Each powered leg of our walking trainer slides up and down on two vertical shafts. Their lower ends are bolted fast. This part locates one shaft's upper end, and 400 are needed a year.

Datum: the shaft's axis, at the underside of a steel bar that runs fore and aft. The shaft is 16 mm g6 and passes into an 18 mm hole in the bar. The bar is 25 mm wide at the shaft and narrows to 12 mm from 45 mm on. It has tapped M5 holes 20 and 60 mm along from the shaft.

The bar belongs to a weldment, so the holes may be several tenths out. The two shafts must still end up parallel, or the leg's ball bushes bind. A fall into the harness pulls the shaft's end sideways, across the bar, with 350 N.

Accuracy can't come from the weldment, so the part has to float until the leg itself has set the shafts. It is a small plate under the bar with a close 16 mm hole for the shaft and 6.6 mm holes for the M5 screws. That lets it shift 0.8 mm any way. With the leg wound to the top, the bushes put the shafts parallel, and only then are the screws tightened.

Friction then holds it. If a fall overcomes that, the plate also turns, because the shaft lies 20 mm beyond the near screw. The play at the screws would let the shaft's end move 3.2 mm, but the bar's 18 mm hole stops it after 2 mm at most. The shafts must then be set again.

I laser-cut it from 4.76 mm 6061-T6 and ream the shaft's hole in a jig. The outline is a belt round two circles: 25 mm wide at the shaft, like the bar, and 16 mm at the far screw, enough for a 15 mm washer.

The model, in build123d:

```python
"""Shaft holder. Floats 0.8 on its screws, which are tightened with the leg wound to the top, so that the bushes set the shafts parallel. z = 0 is the bar's underside, and z points down"""

import math
from build123d import *

PLATE_5 = 4.76
OUTER_SQUARE = dict(type="box", w=25, h=25, wall=2.3, r=3)
POST_HALF = OUTER_SQUARE["w"] / 2
GUIDE_D = 16
HOLDER_SCREWS = (20, 60)


def polar(radius, angle):
    return radius * math.cos(math.radians(angle)), radius * math.sin(math.radians(angle))


def hull(*circles):
    """The outline of a belt laid round circles (x, y, radius)."""
    edges, angle, now = [], 0.0, max(circles, key=lambda c: (c[0] + c[2], c[1]))
    on = lambda c, a: Vector(c[0], c[1]) + Vector(*polar(c[2], a))
    spans = []
    while True:
        leaves = []
        for other in circles:
            far = math.dist(now[:2], other[:2])
            if far > abs(now[2] - other[2]):
                tie = math.degrees(math.atan2(other[1] - now[1], other[0] - now[0]) - math.acos((now[2] - other[2]) / far))
                leaves.append((round((tie - angle + 1e-7) % 360, 6), -far, other))
        turn, _, following = min(leaves)
        if angle + turn > 360 + 1e-5:
            break
        angle += turn
        spans.append((now, following, angle))
        now = following
    for (before, circle, start), (_, _, end) in zip(spans, spans[1:] + [(None, None, spans[0][2] + 360)]):
        edges.append(Edge.make_line(on(before, start), on(circle, start)))
        edges.append(Edge.make_three_point_arc(on(circle, start), on(circle, (start + end) / 2), on(circle, end)))
    return Face(Wire(edges))


with BuildPart() as holder:
    extrude(hull((0, 0, POST_HALF), (HOLDER_SCREWS[1], 0, 8)), PLATE_5)
    Hole(GUIDE_D / 2)  # H7
    with Locations(*[(x, 0) for x in HOLDER_SCREWS]):
        Hole(3.3)

result = holder.part
```
